Please design the fixed cover over a ceiling fan's motor. Datum: the top of a 68 mm flange on which it lies, held by three M4 screws on a 57 mm circle at 30, 150 and 270 degrees. Above the flange the same casting is 44 mm across its bosses.

Turning below it: the motor, 80 mm in radius, top face 19.7 mm down; and the blades' roots, out to 91 mm radius, tops 35.2 mm down. Keep 2 mm clear, but leave little of the motor in view.

It carries, from below, a 20 g capacitor (M4 at x 24, y −46.5), an earth stud (M4 at x 54, y 0) and a slide switch (M3 at x ±14, y 50) whose 5 mm wide thumb piece moves 4 mm along x and is worked from above.

About 37 W of motor heat must get out. A wiring tray underneath closes everything within 63.5 mm radius. Damp rooms; 30,000 a year.

Since the fan's weight goes through the middle of the casting and not through this part, 0.8 mm drawing steel suffices. It is drawn in one step, pierced and powder coated. The coat insulates and the earth stud has play in its 4.5 mm hole, so a cover coated all over may be left unearthed although it carries live parts. I therefore have a spot 12 mm across masked on the underside round the stud's hole while the cover is coated. The earth terminal, 8 mm across, lies there on bare steel, with 2 mm to spare all round. Contact grease goes on the spot before the terminal, as bare steel would rust in damp rooms.

The wall opens from 84 to 88 mm radius, which helps it leave the die and keeps it well clear of the motor. It ends 32.2 mm below the flange, 3 mm above the turning blade roots, so only a narrow seam shows. The top corner has a 4 mm radius, five thicknesses.

The tray blocks the middle, so warm air has to leave outside it. I pierce 18 radial slots, 5 mm wide and 13 mm long, that start at 64.5 mm radius; together they open about 11 cm².

A 46 mm hole passes the casting. The switch gets a slot of 14 × 8 mm, wide enough for its thumb piece at both ends of travel.

CAD program (CadQuery, mm):

```python
"""Upper housing. The origin is on its outer top face, 0.8 mm above the top of the flange."""

from math import cos, radians, sin
import cadquery as cq

SHELL = 0.8
HOUSING = [(0, 0, 0), (84, 0, 4), (88, -33, 0)]
CLEAR = {3: 3.4, 4: 4.5, 5: 5.5}
HOUSING_SCREW_R, HOUSING_SCREW_ANGLES, HOUSING_HOLE = 28.5, (30, 150, 270), 46
SWITCH_Y, SWITCH_SCREW_X, SWITCH_THROW = 50, 14, 4
CAPACITOR_Y, CAPACITOR_EAR_X = -46.5, 24
STUD_X = 54  # earth: mask a spot 12 mm across round this hole, on the underside, when coating
AIR_SLOTS, AIR_SLOT_W, AIR_SLOT_R = 18, 5, (67, 75)


def polar(r, angle, z=0):
    return r * cos(radians(angle)), r * sin(radians(angle)), z


def circle(r, angles, z=0):
    return [polar(r, angle, z) for angle in angles]


def drawn(outside):
    """A round shell of sheet, with its rim trimmed level."""
    rim_z = outside[-1][1]
    return (
        cq.Workplane("XZ")
        .polyline([row[:2] for row in outside] + [(0, rim_z)])
        .close()
        .revolve(360, (0, 0, 0), (0, 1, 0))
        .edges(">Z")
        .fillet(outside[1][2])
        .faces("<Z")
        .shell(-SHELL)
    )


HOUSING_HOLES = [(HOUSING_HOLE, (0, 0, 0)), *[(CLEAR[4], at) for at in circle(HOUSING_SCREW_R, HOUSING_SCREW_ANGLES)],
                 (CLEAR[4], (CAPACITOR_EAR_X, CAPACITOR_Y, 0)), (CLEAR[4], (STUD_X, 0, 0)),
                 *[(CLEAR[3], (s * SWITCH_SCREW_X, SWITCH_Y, 0)) for s in (1, -1)]]
SWITCH_SLOT = 8

housing = drawn(HOUSING).copyWorkplane(cq.Workplane("XY"))
for d, at in HOUSING_HOLES:
    housing = housing.copyWorkplane(cq.Workplane("XY")).pushPoints([at]).hole(d)

housing = (
    housing.copyWorkplane(cq.Workplane("XY"))
    .pushPoints([(0, SWITCH_Y)])
    .slot2D(SWITCH_THROW + 2 + SWITCH_SLOT, SWITCH_SLOT)
    .cutThruAll()
    .copyWorkplane(cq.Workplane("XY"))
    .polarArray(sum(AIR_SLOT_R) / 2, 0, 360, AIR_SLOTS)  # the motor's air leaves here
    .slot2D(AIR_SLOT_R[1] - AIR_SLOT_R[0] + AIR_SLOT_W, AIR_SLOT_W)
    .cutThruAll()
)

result = housing
```
